When a heat sink is taken off, its four nuts must not fall out. Your part catches them. The datum is a flat seat on the underside of the aluminium base, facing down.

A 7.2 mm hole runs 2.5 mm up from the seat to the base's top. Below the seat is a pocket 8.5 mm wide, and at two of the nuts a frame with an 8.2 mm opening lies 2 mm below the seat. The nut hangs in the hole from above. It has a 5 mm neck and, at its end, a lip of 5.8 mm diameter and 0.7 mm height with a chamfered lower edge. With the nut down, the lip's upper face is 2.6 mm below the seat. The nut must turn freely and rise 4.4 mm before it is stopped.

Your part goes on after the nut and before the frame, from below, over the lip. It sees handling loads only, never the clamp load. Quantity: 400,000 a year.

The part must open to pass the lip and then be unable to open again. A split bush in PA6 does both: it springs over the nut, and the base's hole holds it shut.

I mould the sleeve at 7.5 mm for the 7.2 mm hole. Closing it by 0.3 mm takes 0.94 mm off the circumference, so a slit of 1.6 mm still has about 0.66 mm left. The bore closes from 6.3 to 6 mm, free round the lip. The ledge closes from 5.5 to 5.2 mm and catches the lip by 0.3 mm per side.

The ledge's underside is 1.8 mm above the seat, which gives the 4.4 mm of rise. The sleeve is 2.4 mm high, just short of the base's top. A flange, 7.7 mm across once closed, bears on the seat when the nut is pushed up. The lip's own chamfer opens the bush as it goes on. A lead-in round the sleeve's top helps it into the hole, and one in the bore's lower mouth guides the lip back in when the nut rises. Only its own spring, about 2 N by estimate, keeps it from dropping out, and that needs an ageing test.

CAD program (FreeCAD, mm):

```python
"""Retainer. Springs over the nut's lip and then enters the base's hole, which keeps it shut. The origin lies in the flange's seat."""

import math

import FreeCAD as App
import Part
from FreeCAD import Vector

NUT_HOLE = 7.2
SQUEEZE = 0.3  # it is drawn as moulded: the hole closes each diameter by so much, and its spring keeps it there
RETAINER_D, RETAINER_T = 7.7 + SQUEEZE, 2.3
SLEEVE_D, SLEEVE_H, SLEEVE_BORE, SLEEVE_LEAD = NUT_HOLE + SQUEEZE, 2.4, 6 + SQUEEZE, 0.3
LEDGE_BORE, LEDGE_T, RETAINER_SLIT = 5.2 + SQUEEZE, 0.6, 1.6

bottom = Vector(0, 0, -RETAINER_T)

flange = Part.makeCylinder(RETAINER_D / 2, RETAINER_T, bottom)
slit = Part.makeBox(RETAINER_D, RETAINER_SLIT, RETAINER_D, Vector(-RETAINER_D, -RETAINER_SLIT / 2, -RETAINER_D / 2))

sleeve = Part.makeCylinder(SLEEVE_D / 2, SLEEVE_H - SLEEVE_LEAD)
tip = Part.makeCone(SLEEVE_D / 2, SLEEVE_D / 2 - SLEEVE_LEAD, SLEEVE_LEAD, Vector(0, 0, SLEEVE_H - SLEEVE_LEAD))

bore = Part.makeCylinder(SLEEVE_BORE / 2, RETAINER_T + SLEEVE_H - LEDGE_T, bottom)
countersink = Part.makeCone(
    SLEEVE_BORE / 2 + SLEEVE_LEAD, SLEEVE_BORE / 2, SLEEVE_LEAD / math.tan(math.radians(60 / 2)), bottom
)
ledge_bore = Part.makeCylinder(LEDGE_BORE / 2, RETAINER_T + SLEEVE_H + 2, bottom - Vector(0, 0, 1))

bush = flange.multiFuse([sleeve, tip])
bush = bush.cut(bore).cut(countersink).cut(ledge_bore).cut(slit)

result = bush.removeSplitter()
Part.show(result)
```
